- Job: brings the excavator's oil into the side of a demolition crusher's bracket, turning it through a right angle.
- Datum: the centre of a flat machined face on the bracket, with a 22 mm oil hole in its middle.
- Bracket: four M10 holes, tapped 25 mm deep, on a 56 × 56 mm square about the datum.
- Hose: G1 thread, entering parallel to the face and square to one side of the hole pattern. Its fitting is 41 mm across flats.
- Oil: 32 MPa, up to 400 L/min, in either direction.
- Surroundings: outdoors, dust, knocks from rubble.
- Needed: 300 a year.

The block has to turn the oil and hold a G1 thread clear of four screws. I mill it from square S355 bar, 80 × 80 × 62 mm, sealing face first.

The inlet lies 32 mm above that face, near mid-height, which leaves about 13 mm of steel over the thread. The screw holes are 11 mm, so 5.9 mm remains between the port and the two beside it. Two straight 22 mm drillings meet inside.

A 28 × 3.5 mm O-ring sits in a groove 2.7 mm deep, which squeezes it by 0.8 mm. Pressure inside the groove's 35 mm rim lifts the block with 32 × 962 mm² = 31 kN, or 7.7 kN a screw. M10 × 70 screws carry that, with 19 mm in the bracket. Their heads are sunk 11 mm, out of the way of rubble. Outer edges are broken 0.5 mm, and the block is painted.

The model, in CadQuery:

```python
"""Port block."""

import math
import cadquery as cq

EDGE_BREAK = 0.5


def tan(angle):
    return math.tan(math.radians(angle))


G_ONE, PORT_THREAD, PORT_DEPTH = (33.25, 2.309, 30.75), 20, 24  # ISO 228 pipe thread; how deep a port is tapped and drilled
PORT_BLOCK_WIDTH, PORT_BLOCK_HEIGHT, PORT_BLOCK_CORNER, PORT_Z, PORT_SINK_D, PORT_SINK = 80, 62, 8, 32, 18, 11
PORT_RING_GROOVE = (26, 35, 2.7)
PORT_SCREWS = [(x, y) for x in (-28, 28) for y in (-28, 28)]
HOSE_BORE = 22


def drilled(plane, d, depth, mouth=()):
    """What a drill with a point of 118 degrees takes away along the plane's y axis; the mouth lists (diameter, depth)."""
    profile = [(0, 0), *(mouth or [(d, 0)]), (d, depth), (0, depth + d / 2 / tan(59))]
    return (
        cq.Workplane(plane)
        .polyline([(width / 2, y) for width, y in profile])
        .close()
        .revolve(360, (0, 0, 0), (0, 1, 0))
    )


bore, outside, groove_depth = PORT_RING_GROOVE
ring_groove = cq.Workplane("XY").circle(outside / 2).circle(bore / 2).extrude(groove_depth)

block = (
    cq.Workplane("XY")
    .box(PORT_BLOCK_WIDTH, PORT_BLOCK_WIDTH, PORT_BLOCK_HEIGHT, centered=(True, True, False))
    .edges("|Z")
    .fillet(PORT_BLOCK_CORNER)
    .faces("<Z")
    .edges()
    .chamfer(EDGE_BREAK)
    .faces(">Z")
    .workplane(origin=(0, 0, PORT_BLOCK_HEIGHT))
    .pushPoints(PORT_SCREWS)
    .cboreHole(11, PORT_SINK_D, PORT_SINK)
    .faces(">Z")
    .edges()
    .chamfer(EDGE_BREAK)
    .cut(ring_groove)
)

major, pitch, core = G_ONE
inlet = cq.Plane(origin=(0, PORT_BLOCK_WIDTH / 2, PORT_Z), xDir=(-1, 0, 0), normal=(0, 0, 1))

block = (
    block.cut(drilled(cq.Plane.named("XZ"), 22, PORT_Z + 6))
    .cut(drilled(inlet, core, PORT_DEPTH, [(major, 0), (major, PORT_THREAD), (core, PORT_THREAD)]))  # G1 for the carrier's hose
    .cut(drilled(inlet, HOSE_BORE, PORT_BLOCK_WIDTH / 2 - 2))
)

result = block
```
